A boat servo needs a housing, 300,000 a year, that carries its motor and potentiometer below and its gears above. With x from the middle of the 23 × 12 mm case and z from the lower seam, a cover joins at z 0 and a top case at z 10.4, clamped by four 1 mm screws at (±10, ±4.5); the motor (Ø10 × 12 mm, flats 8 mm apart across x, bush Ø3.5 × 1 mm) seats at x −6.29, z 9.2, and the potentiometer (8 × 8 × 3 mm, bush Ø3.2 mm, two 1.6 mm barbed clips) at x 5.5, z 9.2. A Ø1 mm gear pin stands at x −0.52 from z 8.6, its length uncertain by 0.3 mm and its foot loaded sideways by 15 N; its Ø9.8 mm gear rests at z 10.6, another gear at x 5.5 rests at z 11.5 under a 20 N push, and three Ø1.1 mm lead cores leave at x 11.5, z 0.

The shaft distances matter most, so one ABS moulding holds both bushes and the pin. ABS shrinks little and evenly, and at this volume a mould pays.

A 1.2 mm floor closes the top. The bushes press into it with 0.02 mm interference, and two windows take the potentiometer's clips. The pin's socket runs 2.3 mm deep in a Ø2.8 mm boss: 1.8 mm of grip between the chamfers, which 15 N loads to 8.3 MPa on average, and 0.3 mm of room for the pin's length. The boss's top is the first gear's thrust face.

The second gear rests on a saddle that spans 240°. It is open toward the pin, where the Ø9.8 mm wheel sweeps past.

The motor's pocket is let into the side walls, which thin to 0.83 mm at its mouth. Four tapered ribs crush against the can, and a deep pair beside its flat stops it turning. Lips above and rib tongues below locate the other shells with 0.05 mm play. A ridge in its half of the notch helps to pinch the lead.

CAD program (FreeCAD, mm):

```python
"""Middle case. Motor housing, closed above by the gear floor; its origin lies in the lower seam."""

import math
import FreeCAD as App
import Part
from FreeCAD import Vector

CASE_L, CASE_W, CORNER_R = 23, 12, 0.6
COVER_H = 5.5
MIDDLE_H = 10.4
WALL = 1.2
DRAFT = 0.5
SEAT_PLAY = 0.05  # locating fits
LIP_H, LIP_T, LIP_GAP, TONGUE_H = 0.7, 0.9, 14, 0.8  # the middle case's pilots in top case and cover
COLUMN = 2.8
RIB_T, RIB_REACH, KEY_REACH = 1.4, 0.7, 2.3  # ribs of the middle case; the deep pair keys the motor
SIDE_RIB_X, END_RIB_Y = 7.8, 2.8
SCREW_INSET = 1.5
SCREW_CLEAR_D = 1.15
TIGHT_CENTRES = [5.75, 6, 6, 6]
FACES = [0.7, 0.9, 2, 4.4]  # face widths of the four wheels
CENTRE_PLAY = 0.02
WHEEL_GAP = 0.2
BORE_LEAD_IN = 0.1
PRESS = 0.02
LIGHT_PRESS = 0.015
CENTRES = [tight + CENTRE_PLAY for tight in TIGHT_CENTRES]
OUTPUT_X = CASE_L / 2 - 6
PIN_X = OUTPUT_X - CENTRES[3]
MOTOR_X = PIN_X - CENTRES[0]
PIN_D = 1
PIN_SEAT = 2
PIN_BOSS_D = 2.8
PIN_ROOM = 0.3  # under the pin, for the tolerance of its length
SADDLE_R, SADDLE_ANGLE = (1.7, 2.6), 120  # thrust pad under gear 2, open toward gear 1
SEAM_Z = COVER_H + MIDDLE_H
SEAT_Z = SEAM_Z - WALL  # motor and potentiometer seat under the gear floor
GEAR_Z = [SEAM_Z + sum(FACES[:k]) + (k + 1) * WHEEL_GAP for k in range(4)]  # undersides of the wheels
MOTOR_D = 10
MOTOR_FLATS = 8
MOTOR_BUSH_D = 3.5
POCKET_PLAY = 0.08  # at the pocket's mouth; the draft closes it to a snug fit at the seat
POCKET_RIB_R, POCKET_RIB_ANGLE, MOTOR_CRUSH = 0.5, 26, 0.04  # four ribs grip the can, and the cover's crush cones back it
POT_W = 8
POT_BUSH_D = 3.2
CLIP_W = 1.6
CLIP_T = 0.5
WINDOW_L = CLIP_W + SEAT_PLAY
WINDOW_W = 1
CORE_D, CORE_PLAY = 1.1, 0.1
EXIT_W, EXIT_H = 3 * CORE_D + CORE_PLAY, CORE_D + CORE_PLAY
GRIP_H, GRIP_L = 0.9, 0.5  # gap and length of the ridges that pinch the cores
SLOPE = math.tan(math.radians(DRAFT))
SCREW_PLACES = [(sx * (CASE_L / 2 - SCREW_INSET), sy * (CASE_W / 2 - SCREW_INSET)) for sx in (-1, 1) for sy in (-1, 1)]


def block(length, width, height, x=0, y=0, z=0):
    """A box centred on x and y that stands on the level z."""
    return Part.makeBox(length, width, height, Vector(x - length / 2, y - width / 2, z))


def outline(length, width, z, radius=0):
    """A centred rectangle on the level z, with rounded corners if a radius is given."""
    x, y = length / 2 - radius, width / 2 - radius
    corners = [Vector(x, y, z), Vector(-x, y, z), Vector(-x, -y, z), Vector(x, -y, z)]
    if not radius:
        return Part.makePolygon(corners + corners[:1])
    arcs = [Part.makeCircle(radius, c, Vector(0, 0, 1), 90 * k, 90 * k + 90) for k, c in enumerate(corners)]
    edges = []
    for k in range(4):
        edges.append(Part.makeLine(arcs[k - 1].Vertexes[-1].Point, arcs[k].Vertexes[0].Point))
        edges.append(arcs[k])
    return Part.Wire(edges)


def drafted(length, width, z, height, radius=0):
    """The rectangle raised from the level z (sunk, if height is negative), narrowing by the draft."""
    inset = abs(height) * SLOPE
    end = outline(length - 2 * inset, width - 2 * inset, z + height, radius - inset if radius else 0)
    return Part.makeLoft([outline(length, width, z, radius), end], True, True)


def lip_room(inset, size):
    """The inside of a shell at the lip, less the columns that reach size into its corners, rounded about the screws."""
    room = block(CASE_L - 2 * inset, CASE_W - 2 * inset, LIP_H, z=MIDDLE_H)
    column = Part.Face(outline(2 * size, 2 * size, MIDDLE_H, size - SCREW_INSET)).extrude(Vector(0, 0, LIP_H))
    return room.cut([column.translated(Vector(sx * CASE_L / 2, sy * CASE_W / 2, 0)) for sx in (-1, 1) for sy in (-1, 1)])


def rib_places(inset):
    """Six ribs that start inset from the outside: a deep pair on the motor's flat, and four near the lead."""
    places = []
    for side in (-1, 1):
        for x, reach in ((MOTOR_X + MOTOR_FLATS / 2 + SEAT_PLAY + RIB_T / 2, KEY_REACH), (SIDE_RIB_X, RIB_REACH)):
            places.append((x, side * (CASE_W - WALL - reach - inset) / 2, RIB_T, WALL + reach - inset))
        places.append(((CASE_L - WALL - RIB_REACH - inset) / 2, side * END_RIB_Y, WALL + RIB_REACH - inset, RIB_T))
    return places


def mouth(x, z, diameter, size, up):
    """The cone that cuts a 45 degree lead-in at a bore which opens upward or downward."""
    small, large = diameter / 2, diameter / 2 + size
    if up:
        return Part.makeCone(small, large, size, Vector(x, 0, z - size))
    return Part.makeCone(large, small, size, Vector(x, 0, z))


def lead_notch():
    """The slot in the end wall, half in each shell; a ridge in each half grips the three cores."""
    x, y, r = CASE_L / 2 - 2 * WALL, (EXIT_W - EXIT_H) / 2, EXIT_H / 2
    slot = Part.Wire([
        Part.makeLine(Vector(x, -y, -r), Vector(x, y, -r)),
        Part.Arc(Vector(x, y, -r), Vector(x, y + r, 0), Vector(x, y, r)).toShape(),
        Part.makeLine(Vector(x, y, r), Vector(x, -y, r)),
        Part.Arc(Vector(x, -y, r), Vector(x, -y - r, 0), Vector(x, -y, -r)).toShape(),
    ])
    notch = Part.Face(slot).extrude(Vector(4 * WALL, 0, 0))
    ridges = [block(GRIP_L, EXIT_W, EXIT_H, (CASE_L - WALL) / 2, 0, z) for z in (GRIP_H / 2, -GRIP_H / 2 - EXIT_H)]
    return notch.cut(ridges)


seat, pad = SEAT_Z - COVER_H, GEAR_Z[0] - COVER_H
case = drafted(CASE_L, CASE_W, MIDDLE_H, -MIDDLE_H, CORNER_R)

# A lip at each end pilots the top case
lip = lip_room(WALL + SEAT_PLAY, COLUMN + SEAT_PLAY).cut([
    lip_room(WALL + LIP_T, COLUMN + LIP_T),
    block(LIP_GAP, CASE_W, LIP_H, z=MIDDLE_H),
])
case = case.fuse(lip).removeSplitter()
top_edges = [e for e in case.Edges if e.CenterOfMass.z > MIDDLE_H + LIP_H - 0.001]
case = case.makeChamfer(2 * BORE_LEAD_IN, top_edges)

# Room, with the motor's pocket let into the walls
case = case.cut(drafted(CASE_L - 2 * WALL, CASE_W - 2 * WALL, 0, seat))
pocket_r = MOTOR_D / 2 + POCKET_PLAY
pocket = Part.makeCone(pocket_r, pocket_r - seat * SLOPE, seat)
pocket = pocket.common(drafted(MOTOR_FLATS + 2 * POCKET_PLAY, 2 * MOTOR_D, 0, seat))
case = case.cut(pocket.translated(Vector(MOTOR_X, 0, 0)))
case = case.cut(lead_notch()).removeSplitter()

# Four tapering crush ribs grip the motor's can
rib_r = MOTOR_D / 2 + POCKET_RIB_R - MOTOR_CRUSH
rib_x = rib_r * math.sin(math.radians(POCKET_RIB_ANGLE))
rib_y = rib_r * math.cos(math.radians(POCKET_RIB_ANGLE))
crush_ribs = [
    Part.makeCone(POCKET_RIB_R - seat * SLOPE, POCKET_RIB_R, seat, Vector(MOTOR_X + sx * rib_x, sy * rib_y, 0))
    for sx in (-1, 1) for sy in (-1, 1)
]
case = case.multiFuse(crush_ribs).removeSplitter()

# Ribs; their tongues pilot the cover
rim = block(CASE_L, CASE_W, TONGUE_H, z=-TONGUE_H).cut(
    block(CASE_L - 2 * (WALL + SEAT_PLAY), CASE_W - 2 * (WALL + SEAT_PLAY), TONGUE_H, z=-TONGUE_H)
)
ribs = []
for x, y, length, width in rib_places(WALL / 2):
    rib = drafted(length, width, seat, -seat - TONGUE_H).translated(Vector(x, y, 0)).cut(rim)
    tip_edges = [e for e in rib.Edges if e.CenterOfMass.z < -TONGUE_H + 0.001]
    ribs.append(rib.makeChamfer(2 * BORE_LEAD_IN, tip_edges))
case = case.multiFuse(ribs).removeSplitter()

# Thrust pad and lower socket of the gear pin
boss_h = PIN_SEAT + PIN_ROOM + WALL
socket_h = PIN_SEAT + PIN_ROOM
case = case.fuse(Part.makeCylinder(PIN_BOSS_D / 2, boss_h, Vector(PIN_X, 0, pad - boss_h))).removeSplitter()
case = case.cut(Part.makeCylinder((PIN_D - LIGHT_PRESS) / 2, socket_h, Vector(PIN_X, 0, pad - socket_h)))
case = case.cut(mouth(PIN_X, pad, PIN_D - LIGHT_PRESS, BORE_LEAD_IN, up=True))

# The saddle carries gear 2, and through it a screwdriver's push on the output
saddle_h = GEAR_Z[1] - SEAM_Z
saddle = Part.makeCylinder(SADDLE_R[1], saddle_h, Vector(0, 0, 0), Vector(0, 0, 1), 2 * SADDLE_ANGLE)
saddle = saddle.cut(Part.makeCylinder(SADDLE_R[0], saddle_h))
saddle.Placement = App.Placement(Vector(OUTPUT_X, 0, MIDDLE_H), App.Rotation(Vector(0, 0, 1), -SADDLE_ANGLE))
case = case.fuse(saddle).removeSplitter()

# The motor's and the potentiometer's bushes press into their seats
for x, bush_d in ((MOTOR_X, MOTOR_BUSH_D), (OUTPUT_X, POT_BUSH_D)):
    case = case.cut(Part.makeCylinder((bush_d - PRESS) / 2, WALL, Vector(x, 0, seat)))
    case = case.cut(mouth(x, seat, bush_d - PRESS, BORE_LEAD_IN, up=False))

# Windows for the potentiometer's clips
window_y = (POT_W - 2 * (CLIP_T + SEAT_PLAY) + WINDOW_W) / 2
case = case.cut([block(WINDOW_L, WINDOW_W, WALL, OUTPUT_X, side * window_y, MIDDLE_H - WALL) for side in (-1, 1)])

# The screws run up the corners and through the floor
case = case.cut([
    Part.makeCone(SCREW_CLEAR_D / 2 + MIDDLE_H * SLOPE, SCREW_CLEAR_D / 2, MIDDLE_H, Vector(x, y, 0))
    for x, y in SCREW_PLACES
])

result = case.removeSplitter()
Part.show(result)
```
